- Job: turn a potentiometer's shaft with a servo's output gear, so that the controller knows the angle.
- Shaft: 3 mm, on the axis of rotation, with a flat that leaves 2.2 mm. The flat runs over the last 2.4 mm and ends in a step.
- Gear: a slot 5.4 × 6.8 mm with 1.2 mm corners, its centre 0.5 mm off the axis along its length, 2.6 mm deep. Its length lies parallel to the shaft's flat; seen from above with the flat to the right, the slot's centre is shifted upward. It comes down over the shaft's end until its mouth is 0.05 mm above the step.
- The two axes may be slightly out of line; that must not load the potentiometer.
- No turning play. The torque is only the potentiometer's own friction, over 95° each way.
- Fitted and removed by finger. The gear must lift off without a tool.
- Greasy surroundings; 50,000 a year.

Turning play has to go, yet the axes need freedom to sit out of line. I treat the slot's two directions differently.

The key is a moulded PA6 block, 5.0 × 6.6 mm and 2.4 high, 0.5 mm off centre like the slot, so the gear goes on the key one way only. The key itself still fits the shaft upside down, and the gear would then sit 180° out. Across the slot it has 0.4 mm of play. Along it, four round ribs measure 6.82 mm over their backs, 0.02 more than the slot. Narrow nylon ribs give way easily, so the gear still slides on and off by hand.

The hole is 3.4 mm long along the flat, with a straight wall opposite, 2.15 mm from it, so it grips the flat by 0.05 mm. The two corners at that wall are rounded by 1.1 mm, which keeps the key from going on turned half round. The hole can't pass the step, which sets the key's height. As the slot is 2.6 mm deep and its mouth is 0.05 mm above the step, 0.25 mm stays free over the shaft's end, and the gear never presses on the shaft.

A 0.5 mm chamfer on top guides the gear on, and one of 0.3 at the hole's mouth finds the shaft.

Over 190° of travel any offset between the axes comes to lie both along the slot and across it. A key with play in one direction only would push on the potentiometer's shaft in the other. This one slides 0.2 mm each way across the slot and, square to that, 0.2 mm each way on the shaft, along its flat. Its grip and its ribs still rub, though, and push on the shaft until the key slides. That push must be measured on the first greased keys and held against the side load that the potentiometer's maker allows.

CAD program (FreeCAD, mm):

```python
"""Drive key. A finger slides it down the potentiometer's shaft to the end of the flat. The output gear shuts it in, and leaves it free across the slot and in height. On the shaft it slides along the flat."""

import math

import FreeCAD as App
import Part
from FreeCAD import Vector

LIGHT_PRESS = 0.02
BREAK = 0.15  # chamfer on the ends of the ribs
LEAD_IN = 0.3
SLOT_SIZE = (5.4, 6.8)
SLOT_CORNER = 1.2
SLOT_OFFSET = 0.5  # off centre along its length, so that the gear goes on the key one way only
POT_SHAFT_D = 3
POT_FLAT, POT_FLAT_LENGTH = 2.2, 2.4
KEY_PLAY = (0.4, 0.2)  # across and along the slot
KEY_RIB_D, KEY_RIB_PITCH, KEY_NOSE = 1, 2.4, 0.5  # four ribs take up the play along it
KEY_GRIP = 0.05  # on the shaft's flat
KEY_SLIDE = 0.4  # along the flat, so that the two axes can be out of line
HOLE_CORNER = 1.1  # opposite the flat, so that the key doesn't go on turned half round


def pad(length, width, height, y, corner):
    box = Part.makeBox(length, width, height, Vector(-length / 2, y - width / 2, 0))
    uprights = [e for e in box.Edges if abs(e.CenterOfMass.z - height / 2) < 1e-6]
    return box.makeFillet(corner, uprights)


def sliding_hole(z):
    """The section of a hole that grips the shaft's flat and slides along it."""
    right = POT_FLAT - POT_SHAFT_D / 2 - KEY_GRIP
    left = right - (POT_FLAT - KEY_GRIP)
    y = (POT_SHAFT_D + KEY_SLIDE) / 2
    r = HOLE_CORNER
    bend = r * (1 - math.sqrt(0.5))
    a, b = Vector(right, -y, z), Vector(right, y, z)
    c, d = Vector(left + r, y, z), Vector(left, y - r, z)
    e, f = Vector(left, r - y, z), Vector(left + r, -y, z)
    curves = [
        Part.LineSegment(a, b),
        Part.LineSegment(b, c),
        Part.Arc(c, Vector(left + bend, y - bend, z), d),
        Part.LineSegment(d, e),
        Part.Arc(e, Vector(left + bend, bend - y, z), f),
        Part.LineSegment(f, a),
    ]
    return Part.Face(Part.Wire([curve.toShape() for curve in curves]))


def pin(d, length, edge):
    part = Part.makeCylinder(d / 2, length)
    return part.makeChamfer(edge, [e for e in part.Edges if isinstance(e.Curve, Part.Circle)])


length, width = (size - play for size, play in zip(SLOT_SIZE, KEY_PLAY))
key = pad(length, width, POT_FLAT_LENGTH, SLOT_OFFSET, SLOT_CORNER)
key = key.makeChamfer(KEY_NOSE, [e for e in key.Edges if e.CenterOfMass.z > POT_FLAT_LENGTH - 1e-6])

rib = pin(KEY_RIB_D, POT_FLAT_LENGTH - KEY_NOSE, BREAK)
rib_x = KEY_RIB_PITCH / 2
rib_y = (SLOT_SIZE[1] + LIGHT_PRESS - KEY_RIB_D) / 2
ribs = [rib.translated(Vector(x, SLOT_OFFSET + y, 0)) for x in (-rib_x, rib_x) for y in (-rib_y, rib_y)]
key = key.multiFuse(ribs).removeSplitter()

key = key.cut(sliding_hole(0).extrude(Vector(0, 0, POT_FLAT_LENGTH)))
bottom = min(key.Faces, key=lambda face: face.CenterOfMass.z)
mouth = [w for w in bottom.Wires if not w.isSame(bottom.OuterWire)][0]
key = key.makeChamfer(LEAD_IN, mouth.Edges)

result = key
Part.show(result)
```
